- Lets a fitter see at a glance whether cooling water is flowing to a welding gun's lower electrode.
- It hangs under a plate 16 mm thick. Heights count down from that plate's underside, widths from the gun's middle plane. The plate is solid from 45 to 65 mm out; further in it has a window.
- Live copper reaches 20 mm out from the middle plane. Keep at least 15 mm away from it.
- Water comes from a hose in front and leaves downward to the next hose. Both fittings have M10 × 1 threads, 7 mm long.
- A bought sight glass, M20 × 1.5 with a 7 mm thread and a 28 mm collar, must face outward.
- 4 l/min at up to 4 bar.
- 400 of these a year.

The block is an L, milled from 24 mm plate in 6061 and anodised black. It hangs 43 to 67 mm out, so the live copper is 23 mm away. Its foot is 24 mm thick, and two M6 screws 40 mm apart run up through it, 55 mm out, into the middle of the plate's solid strip.

The leg is 52 mm wide and reaches 89 mm down. Two 8 mm drillings, one from the front and one from below, meet 44 mm under the plate and turn the water through a right angle. At 4 l/min it moves at 1.3 m/s.

The glass screws in over that corner, with its middle 4 mm forward and 4 mm down from where the drillings meet. Its thread is 11 mm deep and the hole drilled for it 15.5, while the drillings lie 8 to 16 mm below the face, so the hole opens them almost fully. The stream passes right behind the lens, with no extra passage to drill or plug.

A bare lens would show only that the block is full, for clear water looks the same running or standing. So a bright plastic paddle wheel, 16 mm across and 5 mm thick, turns behind the lens on a headed 2 mm stainless pin. Right over the corner, the stream would run straight at the pin and hardly turn the wheel; with the hole 4 mm aside each way, it strikes the wheel on one side only, and spins it.

The pin is 12 mm long under its head. Of these, 6 mm are pressed into the hole's floor, which leaves 2.5 mm of metal behind them, and the other 6 give the wheel 1 mm of play. Wheel and pin are pieces of their own, and go in before the glass.

The part in CadQuery (millimetres):

```python
"""Sight block, drawn lying on its side: X points forward, Y up and -Z outward. The plate's underside is at y = -116, the gun's middle plane at z = 0."""

import math
import cadquery as cq

CLEARANCE = {3: 3.4, 4: 4.5, 5: 5.5, 6: 6.6, 8: 9, 10: 11, 12: 13.5, 16: 17.5}  # ISO 273, medium

GUN_PLATE_T = 16
TRANSFORMER_Z = (-100, 65)
SIGHT, SIGHT_T, SIGHT_TOP, SIGHT_DROP, SIGHT_THREAD = (302, -160, -55), 24, TRANSFORMER_Z[0] - GUN_PLATE_T, (274, 326, -205), (20, 1.5)  # drop: rear x, front x, lowest y
SCREW_D, SCREW_GRIP, SCREW_X = 6, 24, (346, 386)
SIGHT_GLASS = (SIGHT[0] + 4, SIGHT[1] - 4, SIGHT[2] - SIGHT_T / 2)  # beside the drillings' corner, so that the stream strikes the paddle wheel on one side only
WHEEL_PIN_HOLE = (2, 6)  # diameter, depth; in the floor; the wheel's pin is pressed in


def tapped(d, pitch, depth):
    """The (radius, depth) outline of a thread and of its core drilling, from the middle of the mouth."""
    core = round(d - pitch + 0.01, 1)
    return [(0, 0), (d / 2, 0), (d / 2, depth), (core / 2, depth), (core / 2, depth + 3 * pitch)]


def spun(profile, plane):
    """The body of a (radius, depth) outline about the plane's own Y."""
    return cq.Workplane(plane).polyline(profile).close().revolve(360, (0, 0), (0, 1))


def water_port(mouth, x_dir, run):
    """A port, drilled on to the place where the ports meet."""
    r, depth = 8 / 2, run + 1
    thread = tapped(10, 1, 9)
    profile = thread + [(r, thread[-1][1]), (r, depth), (0, depth + r / math.tan(math.radians(59)))]
    return spun(profile, cq.Plane(mouth, x_dir, (0, 0, -1)))


rear, front, lowest = SIGHT_DROP
step = SIGHT_TOP - SCREW_GRIP

body = (
    cq.Workplane("XY", origin=(0, 0, SIGHT[2] - SIGHT_T / 2))
    .polyline([(rear, SIGHT_TOP), (rear, lowest), (front, lowest), (front, step), (400, step), (400, SIGHT_TOP)])
    .close()
    .extrude(SIGHT_T)
)
for x, y, radius in [(rear, lowest, 12), (front, lowest, 10), (front, step, 9), (400, step, 5)]:
    body = body.edges(cq.selectors.NearestToPointSelector((x, y, SIGHT[2]))).fillet(radius)

# the sight glass and the wheel's pin
thread = tapped(*SIGHT_THREAD, 11)
floor = thread[-1][1]
pin_r, pin_depth = WHEEL_PIN_HOLE[0] / 2, WHEEL_PIN_HOLE[1]
glass = spun(
    thread + [(pin_r, floor), (pin_r, floor + pin_depth), (0, floor + pin_depth)],
    cq.Plane(SIGHT_GLASS, (1, -1, 0), (-1, -1, 0)),  # turned, to keep the seam of its surface clear of the drillings
)
body = body.cut(glass)

# the screws' clearance holes
body = (
    body.copyWorkplane(cq.Workplane("XZ", origin=(0, step, SIGHT[2])))
    .pushPoints([(x, 0) for x in SCREW_X])
    .hole(CLEARANCE[SCREW_D], SCREW_GRIP)
)

# the water ports
ports = water_port((front, SIGHT[1], SIGHT[2]), (0, -1, 0), front - SIGHT[0]).add(
    water_port((SIGHT[0], lowest, SIGHT[2]), (-1, 0, 0), SIGHT[1] - lowest)
)
result = body.cut(ports)
```
